Electrical screen for a moulded block of 16 RJ45 jacks, two rows of eight at 13.72 mm pitch, on the rear edge of a circuit board; 3,000 a year. From the face's centre at the board's top (y inward, z up, mm), the mouths are 11.9 x 6.8 and 8.9 deep; the upper row rises from z 15.3, the lower hangs from z 10. Latch rooms, 11.2 deep, reach from those levels 8.4 at 6.3 wide, 9.6 from y 2.4 inward, and 10.1 at 4.06 wide. The face passes a 112 x 26.3 window centred at z 12.65, whose bare edge at y 0.3 to 1.5 the screen must touch at the top and both sides. The 1.6 thick board begins at y 3.3 and has 1.6 holes at x 0, ±26.5, ±53, y 11. A lead may be pulled with 50 N.

The screen must join the jacks electrically to the case and hold them on the board. Nickel-plated brass, 0.25 mm thick, solders well and springs. It wraps the block as a box of 111 x 25.3 x 27 mm, open at the 16 mouths and cut through above and below where the latches need their full height. Were the rest of its floor shut, the jacks' 128 contacts couldn't reach the board. So the floor has eight openings behind the legs, one under each upper and lower pair of jacks, 11 mm wide and from y 13 to 26, with strips of 2.7 mm between them. They are still to be checked against the block's contact pattern.

That leaves 0.5 mm to the window at the top and sides. Spring fingers 2.5 mm wide bridge it: seven on top, midway between the latch cuts, and two on each side. They are highest 1 to 1.5 mm behind the face, where the window's edge lies.

Five legs, 1.3 mm wide and 3 mm long, pass through the board. A 50 N pull at the upper row, 18.7 mm up, tips the block over the board's edge, 7.7 mm from the legs: 121 N in all. If the two nearest legs took it alone, they would see about 190 MPa, which half-hard brass bears.

The part in FreeCAD (millimetres):

```python
"""Serial jacks."""

import FreeCAD as App
import Part
from FreeCAD import Vector

PLAY = 0.5                                  # from the screen to the window's edge
RJ45 = [(11.9, 6.8, 0, 8.9), (6.3, 8.4, 0, 11.2), (4.06, 10.1, 0, 11.2), (6.3, 9.6, 2.4, 11.2)]     # IEC 60603-7
SHIELD, SERIAL_PITCH = 0.25, 13.72
LEG = 1.3
LEG_L = 3
CONTACTS = (11, 13, 26)                     # the floor's openings: width, and start and end behind the face
FINGER_W, FINGER = 2.5, [(0.4, 0), (1, PLAY), (1.5, PLAY), (5, 0)]
SERIAL = dict(
    w=111, h=25.3, deep=27, corner=0.3, rooms=RJ45,
    ports=[(SERIAL_PITCH * (k - 3.5), z, up) for k in range(8) for z, up in ((15.3, 1), (10, -1))],
    legs=[(26.5 * k, 11) for k in range(-2, 3)],
    top_fingers=[SERIAL_PITCH * k for k in range(-3, 4)],
    side_fingers=[6.5, 19],
)


def socket_block(socket, inset):
    """A socket's outline, less an inset all round."""
    width = socket["w"] - 2 * inset
    block = Part.makeBox(
        width, socket["deep"] - 2 * inset, socket["h"] - 2 * inset,
        Vector(-width / 2, inset, inset),
    )
    edges = [e for e in block.Edges if abs(e.tangentAt(e.FirstParameter).y) > 0.9]
    return block.makeChamfer(socket["corner"], edges)


def make_shield(socket):
    shield = socket_block(socket, 0)
    for width, height, start, end in socket["rooms"]:
        rooms = [
            Part.makeBox(width, end - start, height, Vector(x - width / 2, start, min(z, z + up * height)))
            for x, z, up in socket["ports"]
        ]
        shield = shield.cut(rooms)
    shield = shield.cut(socket_block(socket, SHIELD))

    # The contacts of each upper and lower pair of jacks pass through one opening
    width, start, end = CONTACTS
    openings = [
        Part.makeBox(width, end - start, SHIELD, Vector(x - width / 2, start, 0))
        for x, _, up in socket["ports"] if up == 1
    ]
    shield = shield.cut(openings)

    added = [
        Part.makeBox(SHIELD, LEG, LEG_L, Vector(x - SHIELD / 2, y - LEG / 2, -LEG_L))
        for x, y in socket["legs"]
    ]

    # Its spring fingers are solid ramps, as they lie in the window
    for x in socket["top_fingers"]:
        points = [Vector(x - FINGER_W / 2, y, socket["h"] + out) for y, out in FINGER]
        profile = Part.Face(Part.makePolygon(points + points[:1]))
        added.append(profile.extrude(Vector(FINGER_W, 0, 0)))
    for s in (-1, 1):
        for z in socket["side_fingers"]:
            points = [Vector(s * (socket["w"] / 2 + out), y, z - FINGER_W / 2) for y, out in FINGER]
            profile = Part.Face(Part.makePolygon(points + points[:1]))
            added.append(profile.extrude(Vector(0, 0, FINGER_W)))
    return shield.fuse(added).removeSplitter()


serial_jacks = make_shield(SERIAL)

result = serial_jacks
Part.show(result)
```
